- Job: carries a drone motor's rotor and clamps its propeller.
- Datum: the motor's mounting face, z up, in mm.
- Bearings: bore 4, at z = 2 to 6 and 9.5 to 13.5, inner rings 5.6 across. Between the inner rings a loose steel spacer, bore 4.1, outside 5.5, from z = 6 to 9.5. The rotor must lift out of them by hand.
- An M2.5 screw with a washer pulls from below against the lower inner ring and enters the shaft by 3.
- Rotor cap: bore 5 H7 from z = 14.6 to 18, held permanently, pushed on over the top.
- Propeller: bore 5, from z = 18 to 25. Above it an M5 lock nut, 6.8 high.
- Loads: 0.2 N m drive, 16 N lift, 31,000 rpm, and up to 1.6 N m when the nut is turned. Crashes.
- 8,000 needed a year.

One slim shaft needs a slip fit, a press fit and a thread, all on one axis, and must not bend in a crash. I turn it from stainless steel 420, harden it and grind the fits.

The journal is 3.99 mm, so it slides out of the bearings. At z = 13.5 a 5.5 mm step bears on the upper inner ring only. A 7 mm collar starts 0.3 mm higher, clear of the outer ring, and stops the cap. The cap's seat is 5.035 mm, a press fit with a lead-in, and the propeller's length is 4.98 mm. The M5 thread starts at z = 23, inside the hub, so the nut always clamps.

The lower end is at z = 2.5, 0.5 mm inside the bearing. The washer therefore presses the ring and not the shaft.

A 2.05 mm bore saves weight and is the drill size for the M2.5 thread. At 1.6 N m the M5 thread's core sees about 135 MPa in shear.

The model, in CadQuery:

```python
"""Motor shaft."""

import cadquery as cq

TUBE_TOP = 13.5
BEARING_BORE = 4
LOWER_BEARING = 2
LEAD_IN = 0.3
CAP_UNDER = 14.6
SEAT_Z = 18
SHAFT_D, SHAFT_TOP, SHAFT_THREAD, SHAFT_BORE, END_THREAD = 5, 32, 9, 2.05, 5  # M5 propeller shaft
JOURNAL_D, SHANK_D, PRESS_D = BEARING_BORE - 0.01, SHAFT_D - 0.02, SHAFT_D + 0.035  # slip fits in bearings and propeller, tight in the cap
SHAFT_STEP_D, SHAFT_STEP, SHAFT_COLLAR_D = 5.5, 0.3, 7  # the step bears on the inner ring only
END_RECESS = 0.5  # the end screw clamps both inner rings and their spacer against the step, so no force crosses the balls
SHAFT_END = LOWER_BEARING + END_RECESS

journal, step, collar, seat, shank, stud = JOURNAL_D / 2, SHAFT_STEP_D / 2, SHAFT_COLLAR_D / 2, PRESS_D / 2, SHANK_D / 2, SHAFT_D / 2
run_out = SHAFT_TOP - SHAFT_THREAD
shaft = (
    cq.Workplane("XZ")
    .polyline([(0, SHAFT_END), (journal - LEAD_IN, SHAFT_END), (journal, SHAFT_END + LEAD_IN), (journal, TUBE_TOP),
               (step, TUBE_TOP), (step, TUBE_TOP + SHAFT_STEP), (collar, TUBE_TOP + SHAFT_STEP),
               (collar, CAP_UNDER), (seat, CAP_UNDER), (seat, SEAT_Z - LEAD_IN), (shank, SEAT_Z),
               (shank, run_out), (stud, run_out), (stud, SHAFT_TOP - 0.5), (stud - 0.5, SHAFT_TOP), (0, SHAFT_TOP)])
    .close()
    .revolve(360, (0, 0), (0, 1))
    .faces(">Z").workplane(origin=(0, 0, 0)).hole(SHAFT_BORE)
    .faces("<Z").workplane(origin=(0, 0, 0)).hole(2.5, END_THREAD)  # M2.5
)

result = shaft
```
